A floor robot's nose rides on one small swivelling wheel. This part holds the wheel and turns endlessly with it.

Heights are from the floor, and the swivel axis is the centre. The wheel is 26 mm in diameter and 22 wide, on a loose steel pin of 3 x 26 at height 13, set 7 mm off the swivel axis. Owners must be able to pull the wheel out downward by hand, with its pin, to clear hair. A steel stem of 5 mm, with a knurl, hangs from the chassis; its 6.8 mm head has its upper face at 26.9. A PTFE washer, 9 mm across and 0.5 thick, lies between this part and a chassis face at 31.85.

All this sits in a round well 46.7 mm across. The wheel carries up to 12 N and is knocked from the front and side by door sills. Hair, grit and mop water get in. We need 30,000 a year.

The wheel must hold against sills yet come out by hand, so the two cheeks need a snap that the load doesn't pass through. Moulded PA6 is tough and can flex again and again.

Each cheek has a blind keyhole for the pin, open downward through a throat of 2.6 mm. Two slits free a finger on the stem's side of the pin, 3.2 mm thick at its tip and, because of the slits' draft, 3.5 at its root. The other side stays rigid and takes the knocks, and the running load presses the pin up into its seat. To let the 3 mm pin pass, the finger bends by 0.4 mm over about 9.5 mm: 1.5 x 3.5 x 0.4 / 9.5² = 2.3% strain at the root. The pull by hand is to be tested.

At the pin's height the cheeks stand 0.3 mm clear of the wheel on each side, and a little less above it, because of the draft. A round skirt, 45.2 mm across, nearly fills the well and keeps hair from the stem. The stem is pressed into a bore of 4.94 mm, 4.4 long, and its head backs the joint.

The part in CadQuery (millimetres):

```python
"""Caster fork."""

import math
import cadquery as cq

THIN = 1.8  # small housings
DRAFT = 0.6  # degrees, on every wall along the pull
CASTER_D = 26
CASTER_W = 22
CASTER_TRAIL = 7
CASTER_WELL_D = 47
CASTER_BOSS_Z = 31.85
STEM_D = 5
CASTER_PIN, CASTER_THROAT, THRUST_WASHER = (3, 26), 2.6, (9, 0.5, 5.1)  # the wheel's pin snaps out of the fork
FINGER_T, FINGER_ROOT_Z, FINGER_SLIT = 3.2, 21.5, 1.3  # the spring finger beside the pin in each cheek
LEAN = math.tan(math.radians(DRAFT))

FORK_SKIRT_Z, FORK_BOSS_Z, FORK_TOP = 16, 26.9, CASTER_BOSS_Z - THRUST_WASHER[1] - 0.05


def turned(*profile):
    """A revolve of corners (r, z) about z."""
    return cq.Workplane("XZ").polyline(profile).close().revolve(360, (0, 0, 0), (0, 1, 0))


def stem_seat():
    """A straight hole with a lead-in."""
    radius = (STEM_D - 0.06) / 2
    return turned((0, FORK_BOSS_Z), (radius + 0.3, FORK_BOSS_Z), (radius, FORK_BOSS_Z + 0.3),
                  (radius, FORK_TOP), (0, FORK_TOP))


def pin_seats():
    """Blind keyholes in the fork's cheeks, open downward: the wheel pulls out by hand, with its pin."""
    (d, length), axle, throat = CASTER_PIN, CASTER_D / 2, CASTER_THROAT / 2
    way_in = [(-throat, 0), (-throat, -1.2), (-throat - 1, -5), (throat + 1, -5), (throat, -1.2), (throat, 0)]
    return (
        cq.Workplane("YZ", origin=(-length / 2 - 0.15, -CASTER_TRAIL, axle))
        .circle(d / 2).extrude(length + 0.3)
        .polyline(way_in).close().extrude(length + 0.3)
    )


def finger_slits():
    """Two slits through each cheek free a finger that carries the keyhole's lip on the stem's side; the other lip takes the knocks."""
    (d, length), axle = CASTER_PIN, CASTER_D / 2
    face, half, foot = d / 2 - CASTER_TRAIL, FINGER_SLIT / 2, axle - 5
    top = half - LEAN * (FINGER_ROOT_Z - foot)
    near, far = (
        cq.Workplane("YZ", origin=(-length / 2 - 3, y, 0))
        .polyline([(-half, foot), (half, foot), (top, FINGER_ROOT_Z), (-top, FINGER_ROOT_Z)]).close()
        .extrude(length + 6)
        .faces(">Z").edges("|X").fillet(0.4)
        for y in (face - half, face + FINGER_T + half)
    )
    lips = cq.Workplane("XY").center(0, -CASTER_TRAIL).rect(length + 0.3, 2 * d).extrude(axle)
    return near.cut(lips), far


r, cheek, axle = CASTER_WELL_D / 2 - 0.9, CASTER_W / 2 + 0.3, CASTER_D / 2

fork = (
    turned((r - THIN, FORK_SKIRT_Z), (r, FORK_SKIRT_Z), (r - 0.2, FORK_TOP), (0, FORK_TOP),
           (0, FORK_BOSS_Z), (4.7, FORK_BOSS_Z), (4.8, 29), (r - THIN - 0.2, 29))
    .edges("%CIRCLE").edges(cq.selectors.RadiusNthSelector(2)).fillet(1)
    .faces(">Z").edges("%CIRCLE").fillet(2.5)
)

side = (
    cq.Workplane("YZ", origin=(cheek - 1, 0, 0))
    .polyline([(-17.6, 30), (-17.4, FORK_SKIRT_Z), (-CASTER_TRAIL - 4, axle - 3.8), (-CASTER_TRAIL + 4, axle - 3.8),
               (8, FORK_SKIRT_Z), (17.4, FORK_SKIRT_Z), (17.6, 30)]).close()
    .extrude(5)
    .faces("<Z").edges("|X").fillet(4)
)
plate = (
    cq.Workplane("XY", origin=(0, 0, 30))
    .center(cheek + 1.45, 0).rect(3.3, 40)
    .extrude(-25, taper=DRAFT)
)
envelope = cq.Workplane("XY", origin=(0, 0, 5)).circle(r - 0.5).extrude(25)
side = side.intersect(plate).intersect(envelope)
fork = fork.union(side).union(side.mirror("YZ"))

fork = fork.cut(stem_seat()).cut(pin_seats())
for slit in finger_slits():
    fork = fork.cut(slit)

result = fork
```
